The side wall of an electrical cabinet is only 2 mm steel, too thin to hold a thread. It has a service opening, 80 mm wide and 108 mm high, closed by a 2 mm outside cover of 116 x 144 mm. We need something behind the wall that the cover's screws can bite into and that stiffens the opening's edge.

From the opening's centre, the six M4 x 8 screws stand 49 mm to each side, at heights of -61, 0 and +61 mm. They pass through clearance holes in the wall.

The cover is taken off often, by one person who cannot reach behind the wall, and nothing may drop inside. The opening must stay fully clear for a hand. Dust outside, dry inside. We build 20 cabinets a year.

Loose nuts are ruled out, because nobody can reach them and they could fall among the electrics. One ring with all six threads, welded behind the wall, solves both and stiffens the cut edge.

The screws are 8 mm long and pass 2 mm of cover and 2 mm of wall, so 4 mm remain. The ring is 4 mm thick: the threads use all of it and the screws end flush.

Its opening is the wall's own, 80 x 108 mm with 5 mm corners, so no ledge catches a hand. The outline matches the cover's 116 x 144 mm. That leaves 18 mm of width at the sides, with the threads in the middle, and backs the wall wherever the cover presses on it.

It is laser-cut from S235. The threads are cut after welding, in line with the wall's holes.

The model, in FreeCAD:

```python
"""Port frame."""

import FreeCAD as App
import Part
from FreeCAD import Vector

TAPPED_SHEET = 4  # where M4 screws hold a cover or a device
PORT = (116, 144)
PORT_OPENING = (80, 108)
PORT_HOLES = (98, 61)


def grid(dx, dy, nx=2, ny=2, at=(0, 0)):
    return [(at[0] + dx * (i - (nx - 1) / 2), at[1] + dy * (j - (ny - 1) / 2)) for i in range(nx) for j in range(ny)]


def holes(d, *points):
    """Round holes through the sheet. At a thread's major diameter they are tapped."""
    return [Part.makeCylinder(d / 2, TAPPED_SHEET, Vector(x, y, 0)) for x, y in points]


def rounded_plate(width, height, radius):
    """A plate of the sheet's thickness, centred on the origin, with round corners."""
    plate = Part.makeBox(width, height, TAPPED_SHEET, Vector(-width / 2, -height / 2, 0))
    corners = [e for e in plate.Edges if e.BoundBox.ZLength > TAPPED_SHEET / 2]
    return plate.makeFillet(radius, corners)


ring = rounded_plate(*PORT, 4)
ring = ring.cut(rounded_plate(*PORT_OPENING, 5))
ring = ring.cut(holes(4, *grid(*PORT_HOLES, 2, 3)))

result = ring
Part.show(result)
```
